This pin locks a robot joint when the power goes: a spring lifts it, and it then stops a toothed plate on the motor shaft.

Datum: the housing wall's rear face, z rearward, pin pushed down as in running.

- It slides in two bushes of 4 mm bore, at z = −3 to 0 and z = 15 to 18 mm, and must fill both at each end of its 2.5 mm stroke.
- Spring: round the pin on the wall, 5.8 mm outside and 5.1 mm inside, 3.5 mm high when the pin is down.
- Plate: z = 6 to 7.5 mm, its tips 2.5 mm from the pin's axis. They must run free with 0.5 mm to spare below, and be fully caught when the pin is up.
- A solenoid pushes on the rear end.
- Side blow: 71 N and an impact on top.
- One pin for all joints: 12,000 a year.

The collar follows from the plate. Pushed down, its top must be at 5.5 mm; raised by 2.5 mm it stands at 8 mm, past the plate's upper face. A collar 2 mm thick then lies from 6 to 8 mm and catches the full thickness. At 10 mm across it overlaps the tips by 2.5 mm, and it gives the spring a flat seat.

The shank runs from −5.5 to 18 mm, so both bushes stay filled at either end of the stroke. It is ground to 3.96 mm for easy sliding.

With a bush on each side of the blow, 71 N bends the pin with 71 × 8.25 × 9.75 / 18 = 317 N mm, or about 52 MPa. The impact comes on top, and the collar's edge is struck each time. So the pin is turned from 42CrMo4, then hardened and ground, with 0.5 mm radii where the collar meets the shank.

CAD program (CadQuery, mm):

```python
"""Brake pin."""

import cadquery as cq

SLIP = 0.04  # the shank is so much thinner than its bushes' bore
STAR_AT = 6
CARRIER_AT = 15
CARRIER_THICK = 3
CARRIER_TOP = CARRIER_AT + CARRIER_THICK
PIN_D, PIN_COLLAR, PIN_ROOT, PIN_STROKE, PIN_GAP = 4, (10, 2), 0.5, 2.5, 0.5  # brake pin, and its gap to the plate
PIN_BUSH = (5.5, 3)  # ISO 3547: outside diameter and length; one in the housing wall, one in the carrier, a plate fixed behind that wall
COLLAR_AT = STAR_AT - PIN_GAP - PIN_COLLAR[1]  # drawn pushed under the plate, as while the arm runs


def make_brake_pin():
    """Runs in a bush at each end, so that housing and carrier take the blow. The solenoid only pushes on its top"""
    pin, collar, low, top = (PIN_D - SLIP) / 2, PIN_COLLAR[0] / 2, -PIN_BUSH[1] - PIN_STROKE, COLLAR_AT + PIN_COLLAR[1]
    return (
        cq.Workplane("XZ")
        .moveTo(0, low)
        .lineTo(pin - 0.3, low)
        .lineTo(pin, low + 0.3)
        .lineTo(pin, COLLAR_AT - PIN_ROOT)
        .tangentArcPoint((pin + PIN_ROOT, COLLAR_AT), relative=False)
        .lineTo(collar, COLLAR_AT)
        .lineTo(collar, top)
        .lineTo(pin + PIN_ROOT, top)
        .tangentArcPoint((pin, top + PIN_ROOT), relative=False)
        .lineTo(pin, CARRIER_TOP - 0.3)
        .lineTo(pin - 0.3, CARRIER_TOP)
        .lineTo(0, CARRIER_TOP)
        .close()
        .revolve(360, (0, 0, 0), (0, 1, 0))
    )


result = make_brake_pin()
```
